Two lifting gates hang beside each other in a cattle stall. Their air cylinders pull on one overhead beam, which this brief covers.

- Three posts carry it from below, at x = -900, 0 and 900 mm. Their clamps grip a 48.3 mm round and reach 36 mm to each side of the post's axis.
- Four cylinder brackets sit at x = ±235 and ±665 mm, with U-bolts for the same diameter.
- Each cylinder pulls with up to 1820 N, rearward and 28° below level.
- Neither clamps nor brackets may turn on the beam. Each has room for one M10 bolt, level and square to the beam.
- The beam may be up to 2.2 m long.
- Damp air with ammonia.
- 50 a year.

The clamps fix the outside at 48.3 mm, which leaves the wall to choose. I take 3.2 mm in S235.

Treating each 900 mm bay as simply supported, a cylinder 235 mm from a post bends the tube with 1820 × 0.235 = 428 N m. The bolt hole lies just where the level part of the pull stresses the wall most. With the hole taken out, that section sees about 125 MPa, against a yield of 235.

Seven 11 mm holes, one at each post and bracket, take through bolts, so that no clamp or bracket relies on friction to stop it turning.

The tube is sawn to 1970 mm. Its ends stand 85 mm past the outer posts, which gives the clamps their full grip. Hot-dip galvanising after drilling coats the holes and the bore too.

CAD program (build123d, mm):

```python
"""Crossbar."""

from collections import namedtuple
from build123d import *

Bore = namedtuple("Bore", "at along d depth kind", defaults=["drill"])  # kind: drill, ream or tap
Pipe = namedtuple("Pipe", "d wall")
X = Vector(1, 0, 0)
Y = Vector(0, 1, 0)
Z = Vector(0, 0, 1)
ON_BASE = (Align.CENTER, Align.CENTER, Align.MIN)
BOTH = (-1, 1)


def through(at, along, d, span, kind="drill"):
    """A hole of that length, centred on a point."""
    along = Vector(along).normalized()
    return Bore(Vector(at) - along * span / 2, along, d, span, kind)


POST = Pipe(48.3, 3.2)
CLEAR = {4: 4.5, 5: 5.5, 6: 6.6, 8: 9, 10: 11, 12: 13.5}
PITCH = 900
FENCES, STALLS = (-PITCH, 0, PITCH), (-PITCH / 2, PITCH / 2)
CROSSBAR_HALF = 985
RAM_X = 215


def round_bar(d, start, end, mode=Mode.ADD):
    start, end = Vector(start), Vector(end)
    with Locations(Plane(start, z_dir=end - start)):
        Cylinder(d / 2, (end - start).length, align=ON_BASE, mode=mode)


def bore(holes):
    for hole in holes:
        round_bar(hole.d, hole.at, Vector(hole.at) + Vector(hole.along).normalized() * hole.depth, Mode.SUBTRACT)


def straight_tube(pipe, start, end, holes=(), axis=Z):
    with BuildPart() as tube:
        with BuildSketch(Plane(axis * start, z_dir=axis)):
            Circle(pipe.d / 2)
            Circle(pipe.d / 2 - pipe.wall, mode=Mode.SUBTRACT)
        extrude(amount=end - start)
        bore(holes)
    return tube.part


CROSSBAR_BOLTS = [*FENCES, *(x + side * RAM_X for x in STALLS for side in BOTH)]  # they keep clamps and clevises from turning
CROSSBAR = (POST, -CROSSBAR_HALF, CROSSBAR_HALF, [through((x, 0, 0), Y, CLEAR[10], 60) for x in CROSSBAR_BOLTS], X)

result = straight_tube(*CROSSBAR)
```
